Design the lid of the shoulder cap, the iron housing in which the robot's cables cross from column to arm. Datum: the first axis, x forward.

The cap's rim is flat. Outside, it is round in front with a radius of 53 about the axis, narrows by 7° a side, sweeps at a radius of 120 into parallel sides 94 apart, and ends square at x = -125.5. Its wall is 9 thick. M2.5 threads, 5.5 deep, stand in it at (-119, ±32), (-53, ±42) and (22, ±42.5).

A signal lamp of 24 g with an M12 barrel goes through the lid at (-100, -19), held by a nut below. Elsewhere the cables come within 1 mm of the rim's level. It is in full view and is removed to lay cables. 500 a year, indoors.

Cables 1 mm under the rim rule out a folded edge or a rib, so the lid is a flat sheet. I take 1.5 mm DC01: it only has to carry a 24 g lamp and bear on the rim all round.

The outline follows the rim 1 mm inside it, with a front radius of 52 and a width of 92 at the rear. A small error of the casting then shows as an even step and not as an overhang. It still laps the 9 mm wall by 8. Six holes of 2.9 clear the M2.5 screws, and one of 12.3 takes the lamp's barrel.

Laser cutting gives this curved outline without a tool. The lid is painted like the cap, as it is seen from above.

CAD program (CadQuery, mm):

```python
"""Cap lid."""

import math
import cadquery as cq

COLUMN_TOP = 206
CAP_TOP = 262
LID_T = 1.5
CLEAR = {2.5: 2.9, 3: 3.4, 4: 4.5, 5: 5.5, 6: 6.6, 8: 9}
BASE_REAR_W = 92
WAIST_R = 120
COLUMN_REAR = -124.5
CAP_R = 53
CAP_TAPER = 7
CAST_DRAFT = 1
CAP_LID_SCREWS = [(x, s * y) for x, y in ((-119, 32), (-53, 42), (22, 42.5)) for s in (-1, 1)]
LID_INSET = 1
LAMP_AT = (-100, -19)
LAMP_THREAD = 12
PANEL_PLAY = 0.3


def polar(r, angle):
    return r * math.cos(math.radians(angle)), r * math.sin(math.radians(angle))


def slope(angle):
    return math.tan(math.radians(angle))


def waisted_plan(radius, taper, rear, rear_w, inset=0):
    """Round about J1, narrowing by taper degrees and sweeping out to parallel sides at the rear."""
    r, half, sweep_r = radius - inset, rear_w / 2 - inset, WAIST_R + inset
    a = polar(r, 90 + taper)
    b_y = half + sweep_r * (1 - math.cos(math.radians(taper)))
    b = (a[0] - (a[1] - b_y) / slope(taper), b_y)
    c = (b[0] - sweep_r * math.sin(math.radians(taper)), half)
    return (
        cq.Workplane("XY")
        .moveTo(a[0], -a[1])
        .threePointArc((r, 0), a)
        .lineTo(*b)
        .tangentArcPoint(c, relative=False)
        .lineTo(rear + inset, half)
        .lineTo(rear + inset, -half)
        .lineTo(c[0], -half)
        .tangentArcPoint((b[0], -b[1]), relative=False)
        .close()
    )


def cap_plan(inset=0):
    """At the rim; with its draft, the cap comes flush with the column at the seam."""
    lean = round((CAP_TOP - COLUMN_TOP) * slope(CAST_DRAFT))
    return waisted_plan(CAP_R, CAP_TAPER, COLUMN_REAR - lean, BASE_REAR_W + 2 * lean, inset)


lid = cap_plan(LID_INSET).extrude(LID_T).edges("|Z and <X").fillet(2)
lid = (
    lid.faces(">Z")
    .workplane(origin=(0, 0, LID_T))
    .pushPoints(CAP_LID_SCREWS)
    .hole(CLEAR[2.5])
)
lid = (
    lid.faces(">Z")
    .workplane(origin=(0, 0, LID_T))
    .pushPoints([LAMP_AT])
    .hole(LAMP_THREAD + PANEL_PLAY)
)

result = lid
```
